Each drive wheel of a luggage cart overhangs its bearings on a short axle of its own, driven through a coupling. Datum: outboard face of the outer bearing; distances run outboard.

- Two ball bearings with rubber seals, 17 bore and 12 wide, at −12 to 0 and −36 to −24, with a loose spacer between their inner rings. The axle must hold the set together endways.
- Coupling hub from −57 to −44: 14 bore, 5 mm keyway, clamped.
- Wheel hub from 10 to 42: 15 H7 bore with a 0.5 mm chamfer, 5 mm keyway. A washer and an M6 screw press it on from outside.
- A fixed cap with a 23 bore surrounds the axle from 2 to 6, and should keep carpet fibre out.
- Wheel load at 30: 1.5 kN at worst. Torque 21 N m at peak; 75 rpm.
- 120 a year.

The bending is highest under the outer bearing. 1.5 kN acts 36 mm from its middle: 54 N m on 17 mm, or 112 MPa. C45 yields at about three times that and takes keyways well. But the axle turns under the load, so the bending reverses at every turn, and fatigue at the collar's corners decides. At the wheel's side 30 N m on 15 mm is 91 MPa, and the notch of a 0.4 mm radius raises it 2.4 times, to about 220. Turned C45 bears about 240 without end, so with that radius I need nothing harder.

Both inner corners of the collar have this radius. Half of it would raise the 91 MPa 2.9 times, to about 260, and a sharp corner would raise it further still, so that the axle could crack there. The 0.4 mm clears the bearing's 0.6 mm corner and the 0.5 mm chamfer in the wheel's bore.

Diameters step down both ways from a 22 mm collar. The collar is the stop for the bearings on one side and for the wheel on the other. It also runs 0.5 mm inside the fixed cap, which keeps out yarn and tufts. A single fibre is under 0.1 mm thick and can still get through; the bearing's own seal has to stop it. At the inner end of the bearing set a 16.2 mm groove takes a circlip, so collar and clip hold the set without a nut.

The journal is ground to 17.01 mm for a light press in the bearings. The 14 and 15 mm seats are turned 0.02 mm under size, so that coupling and wheel slide on. The wheel's key is 20 mm long: 21 N m makes 2.8 kN at its seat, about 73 MPa on the keyway's flat flank, 15 mm long and 2.6 deep. An M6 thread in the outer end takes the wheel's screw.

The model, in build123d:

```python
"""Axle. Along z, outboard from its inner end: z = 0 lies 57 inboard of the brief's datum. Places named _X count from the cart's middle, AXLE_X further in."""

from build123d import *

LEAD_IN = 0.5
BLOCK_X = 170
BLOCK_L = 94
BLOCK_END = BLOCK_X + BLOCK_L
BEARING_D = 17
BEARING_W = 12
SPACER_L = 12
CAP_PILOT = 2
OUTER_BEARING_X = BLOCK_END - CAP_PILOT - BEARING_W
INNER_BEARING_X = OUTER_BEARING_X - SPACER_L - BEARING_W
SHAFT_D, GEAR_SHAFT_L = 14, 27
COUPLING_L = 34
COUPLING_HUB = 13
COUPLING_X = BLOCK_X + GEAR_SHAFT_L - COUPLING_HUB  # the driving shaft and the axle each end flush with their own hub of the coupling
KEY_W = 5
KEY_SEAT_W = 4.97
KEY_DEPTH = 3
COUPLING_KEY_L = 12
WHEEL_KEY_L = 20
AXLE_X = COUPLING_X + COUPLING_L - COUPLING_HUB
AXLE_STEP_X, COLLAR_D, SEAT_D, SEAT_PLAY = 222, 22, 15, 0.02
COLLAR_FILLET_R = 0.4  # in both inner corners of the collar, against fatigue
JOURNAL_FIT = 0.01  # k6 under the bearings
CLIP_GROOVE_D = 16.2
CLIP_GROOVE_W = 1.1
WHEEL_X = 272
WHEEL_W = 40
HUB_DISH_H = 8
AXLE_END = WHEEL_X + WHEEL_W - HUB_DISH_H - 0.5
COUPLING_KEY_X, WHEEL_KEY_X = 213.5, 288


def keyway(diameter, middle, length, width):
    """A key, or the room for it, in a shaft along z; it lies toward +x."""
    with BuildPart() as slot:
        with BuildSketch(Plane((diameter / 2 - KEY_DEPTH, 0, middle), (0, 0, 1), (1, 0, 0))):
            SlotOverall(length, width)
        extrude(amount=KEY_W)
    return slot.part


end, journal, seat = (SHAFT_D - SEAT_PLAY) / 2, (BEARING_D + JOURNAL_FIT) / 2, (SEAT_D - SEAT_PLAY) / 2
groove, collar = INNER_BEARING_X - CLIP_GROOVE_W, OUTER_BEARING_X + BEARING_W
profile = [(0, AXLE_X), (end - LEAD_IN, AXLE_X), (end, AXLE_X + LEAD_IN), (end, AXLE_STEP_X), (journal - LEAD_IN, AXLE_STEP_X), (journal, AXLE_STEP_X + LEAD_IN)]
profile += [(journal, groove), (CLIP_GROOVE_D / 2, groove), (CLIP_GROOVE_D / 2, INNER_BEARING_X), (journal, INNER_BEARING_X), (journal, collar), (COLLAR_D / 2, collar)]
profile += [(COLLAR_D / 2, WHEEL_X), (seat, WHEEL_X), (seat, AXLE_END - LEAD_IN), (seat - LEAD_IN, AXLE_END), (0, AXLE_END)]
with BuildPart() as axle:
    with BuildSketch(Plane.XZ) as section:
        Polygon(*[(r, x - AXLE_X) for r, x in profile], align=None)
        fillet([section.vertices().sort_by_distance(p)[0] for p in ((journal, collar - AXLE_X), (seat, WHEEL_X - AXLE_X))], COLLAR_FILLET_R)
    revolve(axis=Axis.Z)
    with Locations((0, 0, AXLE_END - AXLE_X)):
        Hole(6 / 2, 18)  # M6
    add(keyway(SHAFT_D, COUPLING_KEY_X - AXLE_X, COUPLING_KEY_L, KEY_SEAT_W), mode=Mode.SUBTRACT)
    add(keyway(SEAT_D, WHEEL_KEY_X - AXLE_X, WHEEL_KEY_L, KEY_SEAT_W), mode=Mode.SUBTRACT)

result = axle.part
```
